This part carries the plastic deck of a small mobile robot, and the arm bolted on it, above a spinning lidar. Datum: robot's middle, x forward, y left, z = 0 at the tops of the supports.

- Supports: M3 at (128, ±68); M4 at (-81, ±72) and (-52.5, ±69.5).
- Deck screws, M2.5, come from above at x = -17.5, 2, 78 and 97.5, y = ±72.
- Arm screws, M4, come from above on 43 mm squares centred at (-71.5, 0) and (54, 0). Their tips end at z = 0.
- The deck's cross ribs, at x = -67.5, 24 and 120, will be made to stand on your top face.
- Load: 50 N at (54, 0) or (-71.5, 0).
- The lidar's head, 60 mm across at (70, 0), ends at z = -1. Never touch it.
- Room: x from -108 to 148, y within ±87, front corners R34, up to z = 4.
- Dry indoor use; 1,500 a year.

The 1 mm over the lidar decides this part. I lay a rail 15 mm wide along each row of supports, a 12 mm bar under each deck rib, and 10 mm stringers under the arm's squares. With 50 N at (54, 0), the bar at x = 24 gets about 17 N at each of two points 49 mm from the rails. In 3 mm steel it bends 0.28 mm there, and the rails add up to 0.30 mm. Aluminium would give about 1.7 mm and rub.

At 3 mm the M4 screws, which end level with the underside, fill the whole thread: four turns. S355 resists stripping better than mild sheet when arms are changed often. Everything lies in one plane, so the part is a single laser-cut blank with R3 corners. The arm and deck holes are tapped, the support holes are plain, and powder coat keeps off rust.

CAD program (build123d, mm):

```python
"""Deck frame."""

from math import radians, tan
from build123d import *

GRID_X = (-67.5, 58)
SQUARE = 43
SQUARE_SHIFT = 4
RIB_XS = (GRID_X[0], 24, 120)


def both_sides(*points):
    return [(x, s * y) for x, y in points for s in (-1, 1)]


def corners(dx, dy, x=0, y=0):
    return [(x + i * dx / 2, y + j * dy / 2) for i in (-1, 1) for j in (-1, 1)]


PLAIN_HOLES = [p for x in GRID_X for p in corners(SQUARE, SQUARE, x - SQUARE_SHIFT)]  # the arm's M4 threads; only the deck's holes above them are plain
REAR_POSTS, FRONT_POST = ((-81, 72), (-52.5, 69.5)), (128, 68)
RAIL_SCREWS = ((-17.5, 72), (2, 72), (78, 72), (97.5, 72))
RAIL_T = 3
RAIL_W = 15
RAIL_Y = 70.5
BAR_W = 12
STRINGER_W = 10
M3_CLEAR = 3.4
M4_CLEAR = 4.5
ON_FLOOR = (Align.CENTER, Align.CENTER, Align.MIN)
CUT = Mode.SUBTRACT


def slope(angle):
    return tan(radians(angle))


def round_feature(d, start, end, draft=0.0, mode=Mode.ADD):
    """A boss or hole along z, d across at start, that narrows by its draft toward end."""
    h = abs(end - start)
    radii = (d / 2, d / 2 - h * slope(draft))[::1 if end > start else -1]
    with Locations((0, 0, min(start, end))):
        return Cone(*radii, h, align=ON_FLOOR, mode=mode) if draft else Cylinder(d / 2, h, align=ON_FLOOR, mode=mode)


def deck_frame_outline():
    """Two rails on the posts, a bar under each cross rib of the deck, and stringers under the arm's two bolt squares."""
    x0, x1 = REAR_POSTS[0][0] - RAIL_W / 2, FRONT_POST[0] + RAIL_W / 2
    with BuildSketch() as sketch:
        with Locations(*both_sides(((x0 + x1) / 2, RAIL_Y))):
            Rectangle(x1 - x0, RAIL_W)
        with Locations(*[(x, 0) for x in RIB_XS]):
            Rectangle(BAR_W, 2 * RAIL_Y)
        with Locations(*both_sides((GRID_X[0] - SQUARE_SHIFT, SQUARE / 2))):
            Rectangle(SQUARE + STRINGER_W + 2, STRINGER_W)
        with Locations(*both_sides((sum(RIB_XS[1:]) / 2, SQUARE / 2))):
            Rectangle(RIB_XS[2] - RIB_XS[1], STRINGER_W)
        fillet(sketch.vertices(), 3)
        for posts, d in (([FRONT_POST], M3_CLEAR), (REAR_POSTS, M4_CLEAR)):
            with Locations(*both_sides(*posts)):
                Circle(d / 2, mode=CUT)
    return sketch.sketch


with BuildPart() as part:
    extrude(deck_frame_outline(), amount=RAIL_T)
    with Locations(*both_sides(*RAIL_SCREWS)):
        round_feature(2.5, 0, RAIL_T, mode=CUT)
    with Locations(*PLAIN_HOLES):
        round_feature(4, 0, RAIL_T, mode=CUT)

result = part.part
```
